A dozer blade has a bolt-on extension at each end. This is the extension's face, which pushes gravel and carries on the line of the main face.

- Main face: a hollow curve of 220 mm radius about a level axis, from 35 degrees below the horizontal to 22 degrees above.
- Along the blade, measured from its middle: the main face ends at 495 mm, and the extension's end plate begins at 690 mm.
- Two level ears, 106 mm apart and centred on the curve's axis, are welded to its back.
- The extension must come off without catching the main blade.
- Up to 5.4 kN upward at the outer lower corner, which the end plate shares.

Yearly need: 24.

To push gravel without a step, the face must follow the main blade's curve. A plate rolled to a 220 mm inside radius does that. At 24 a year, rolling needs no tool of its own.

It is 6 mm S355, laser-cut flat and then rolled. Pressed on its lower edge, the plate carries 5,400 / (193 x 6) = 5 MPa if the load spreads along it. The curve also brings that edge 34 mm forward of the lower ear, so the plate bends there: 5,400 x 34 / (193 x 6² / 6) = 159 MPa. Together that is 164 MPa, under half of S355's yield of 355 MPa, but only for a load spread along the whole edge. A load at the outer corner bends only about as much width as the plate's 84 mm run from edge to ear, and the board alone would reach 5,400 x 34 / (84 x 6² / 6) = 364 MPa, past yield. So the end plate must carry the corner. It is 10 mm thick, stands edge-on and is 64 mm deep at the lower ear, with its middle 65 mm behind the corner: 5,400 x 65 / (10 x 64² / 6) + 5,400 / (10 x 64) = 60 MPa. The ears hold the back at two heights.

The board is 193 mm long. It starts 2 mm from the main face, so the extension slides off sideways without rubbing, and it butts against the end plate for a full-height weld. There are no holes in it, since the ears carry the bolts.

The model, in build123d:

```python
"""Wing board. It lies along y, with y = 0 at its own middle, 593.5 mm from the blade's middle; z is up, and the curve's axis is at x = -1345, z = 130."""

import math
from build123d import *

PLATE_T = 10
BOARD_CENTRE, BOARD_R, BOARD_T, BLADE_H, BLADE_HALF, WING_END = (-1345, 130), 220, 6, 215, 495, 700
WAYS = {"x": Vector(1, 0, 0), "y": Vector(0, 1, 0), "z": Vector(0, 0, 1)}


def across(axis, at):
    return {"x": Plane.YZ.offset(at), "y": Plane.XZ.offset(-at), "z": Plane.XY.offset(at)}[axis]


def polar(radius, angle, centre=(0, 0)):
    return centre[0] + radius * math.cos(math.radians(angle)), centre[1] + radius * math.sin(math.radians(angle))


def outline(*corners):
    """A polygon; a corner (u, v, radius) is rounded."""
    ends = []
    for before, corner, after in zip(corners[-1:] + corners, corners, corners[1:] + corners[:1]):
        here = Vector(corner[:2])
        if len(corner) == 2:
            ends.append((here, None, here))
            continue
        a, b = (Vector(before[:2]) - here).normalized(), (Vector(after[:2]) - here).normalized()
        half, radius = math.radians(a.get_angle(b)) / 2, corner[2]
        ends.append((here + a * (radius / math.tan(half)), here + (a + b).normalized() * (radius / math.sin(half) - radius), here + b * (radius / math.tan(half))))
    with BuildSketch() as sketch:
        with BuildLine():
            for (start, middle, end), following in zip(ends, ends[1:] + ends[:1]):
                if middle is not None:
                    ThreePointArc(start, middle, end)
                if (following[0] - end).length > 1e-5:
                    Line(end, following[0])
        make_face()
    return sketch.sketch


def arc(centre, radius, start, end):
    """Two corners that take an outline along an arc, from one angle to the other."""
    quarter = (end - start) / 4
    return [(*polar(radius / math.cos(math.radians(quarter)), start + k * quarter, centre), radius) for k in (1, 3)]


def span(size, middle=0):
    return middle - size / 2, middle + size / 2


def rolled(centre, radius, thickness, start, end):
    """The section of a rolled plate; radius is its inside."""
    outer = radius + thickness
    return outline(polar(outer, start, centre), *arc(centre, outer, start, end), polar(outer, end, centre), polar(radius, end, centre), *arc(centre, radius, end, start), polar(radius, start, centre))


def pad(axis, reach, sketch, mode=Mode.ADD):
    """Extrudes a sketch along an axis, from one coordinate to another."""
    extrude(across(axis, min(reach)) * sketch, amount=abs(reach[1] - reach[0]), dir=WAYS[axis], mode=mode)


BOARD_BACK = BOARD_R + BOARD_T
BOARD_ANGLES = (-math.degrees(math.asin(BOARD_CENTRE[1] / BOARD_BACK)), math.degrees(math.asin((BLADE_H - BOARD_CENTRE[1]) / BOARD_BACK)))
WING_Y = (BLADE_HALF + 2, WING_END - PLATE_T)
length = WING_Y[1] - WING_Y[0]

with BuildPart() as board:
    pad("y", span(length), rolled(BOARD_CENTRE, BOARD_R, BOARD_T, *BOARD_ANGLES))

result = board.part
```
